When a fuse blows, this piece must spring up 5 mm from the fuse's top plate and lift a coloured slide with it. Until then a 0.15 mm wire holds it down, welded to it and running down through a hole in the plate. Take that hole's centre, on the plate's outer face, as datum. A slot 7 mm wide and 1.2 mm long lies 7.3 mm in front; the slide hangs below it on two 1.4 mm studs, 8.9 and 12.4 mm beneath the face, and stops the rise. A live blade begins 6.8 mm behind the datum and a screw head 4 mm to one side. Held down, everything must stay within 2.9 mm above the plate. The lift must not tilt the piece, and must still exceed the moving weight of 0.005 N at the end. The wire's current passes through it to the plate. Production is 200,000 a year.

A separate coil spring would be one more piece to pack into 2.9 mm of height, so the sign is its own spring. It is stamped and bent from stainless spring strip, 0.12 mm thick and 5 mm wide.

Two leaves, 1.6 mm wide and 11.5 mm long, are slit from it and press on the plate. One points forward and one back, with roots 5.3 mm before and behind the wire, so that their lift balances about it. Held down, the spine's underside lies less than 0.6 mm above the plate. The lift is estimated at 0.6 N when set and 0.15 N at the stop, well above the weight. The program draws the leaves as they lie when held down, and a piece formed to that shape would not lift. Free, the leaf that points forward must stand 58° further down than drawn, and the one that points back 50°, since the leg stiffens its root.

The front end turns down as a 15 mm leg through the slot, with two 1.6 mm holes for the studs. Its inside bend radius is 0.75 mm, about six thicknesses, which hard strip takes without cracking. The wire has an eye of 0.4 mm in the spine.

The cut-out round the leaf that points back runs out through the strip's rear edge. If it ended 0.2 mm past the leaf, as the other one does, it would stop 0.1 mm short of that edge. It would then leave a tag 0.1 mm wide and 1.8 mm long, which is too thin to stamp.

CAD program (CadQuery, mm):

```python
"""Flag spring, drawn held down. Spring strip: a spine with two opposed leaves, and a leg that goes down through the slot.

The origin is level with the spine's underside, 0.56 above the plate's outer face and 14.3 behind the wire's hole.
Z points up and -Y forward.
"""

from math import radians
import cadquery as cq

FLAG_T, FLAG_W, FLAG_REAR, FLAG_BEND_R = 0.12, 5, -7.8, 0.75
LEG_Y = -21.6
LEAF_W, LEAF_L, LEAF_R, LEAF_ANGLE, LEAF_GAP = 1.6, 11.5, 100, 4, 0.2
WIRE_Y, LEAF_ROOT = -14.3, 5.3  # the leaves' roots lie so far before and behind the wire
WIRE_EYE_D = 0.4
LEG_L = 15
STUD_HOLE_D = 1.6
STUDS = [-9.5, -13]  # below the flag
LEAF_STRAIGHT = LEAF_L - LEAF_R * radians(LEAF_ANGLE)
LEAF_X = (FLAG_W - LEAF_W) / 2

leaf = (
    cq.Workplane("XZ")
    .center(0, FLAG_T / 2)
    .rect(LEAF_W, FLAG_T)
    .revolve(LEAF_ANGLE, (0, -LEAF_R - FLAG_T / 2), (1, -LEAF_R - FLAG_T / 2))
    .faces("<Y")
    .workplane(centerOption="CenterOfMass")
    .rect(LEAF_W, FLAG_T)
    .extrude(LEAF_STRAIGHT)
    .translate((LEAF_X, WIRE_Y + LEAF_ROOT, 0))
)

flag = (
    cq.Workplane("YZ")
    .moveTo(LEG_Y, -LEG_L)
    .lineTo(LEG_Y, -FLAG_BEND_R)
    .tangentArcPoint((LEG_Y + FLAG_T + FLAG_BEND_R, FLAG_T), relative=False)
    .lineTo(FLAG_REAR, FLAG_T)
    .lineTo(FLAG_REAR, 0)
    .lineTo(LEG_Y + FLAG_T + FLAG_BEND_R, 0)
    .tangentArcPoint((LEG_Y + FLAG_T, -FLAG_BEND_R), relative=False)
    .lineTo(LEG_Y + FLAG_T, -LEG_L)
    .close()
    .extrude(FLAG_W / 2, both=True)
)

wire = cq.Workplane("XY", origin=(0, WIRE_Y, 0))
window_y = LEAF_ROOT - (LEAF_L + LEAF_GAP) / 2
windows = (
    wire.pushPoints([(LEAF_X, window_y), (-LEAF_X, -window_y)])
    .rect(LEAF_W + 2 * LEAF_GAP, LEAF_L + LEAF_GAP)
    .extrude(2 * FLAG_T, both=True)
)
# The window of the leaf that points back runs out through the rear edge, so that no thin tag is left
run_out = (
    wire.pushPoints([(-LEAF_X, FLAG_REAR - WIRE_Y)])
    .rect(LEAF_W + 2 * LEAF_GAP, 2 * LEAF_GAP)
    .extrude(2 * FLAG_T, both=True)
)
relief_x = LEAF_X - (LEAF_W + LEAF_GAP) / 2
reliefs = (
    wire.pushPoints([(relief_x, LEAF_ROOT), (-relief_x, -LEAF_ROOT)])
    .circle(LEAF_GAP / 2)
    .extrude(2 * FLAG_T, both=True)
)
wire_eye = wire.circle(WIRE_EYE_D / 2).extrude(2 * FLAG_T, both=True)
stud_holes = (
    cq.Workplane("XZ", origin=(0, LEG_Y, 0))
    .pushPoints([(0, z) for z in STUDS])
    .circle(STUD_HOLE_D / 2)
    .extrude(-FLAG_T)
)

result = (
    flag.cut(windows)
    .cut(run_out)
    .union(leaf)
    .union(leaf.rotate((0, WIRE_Y, 0), (0, WIRE_Y, 1), 180))
    .cut(reliefs)
    .cut(wire_eye)
    .cut(stud_holes)
)
```
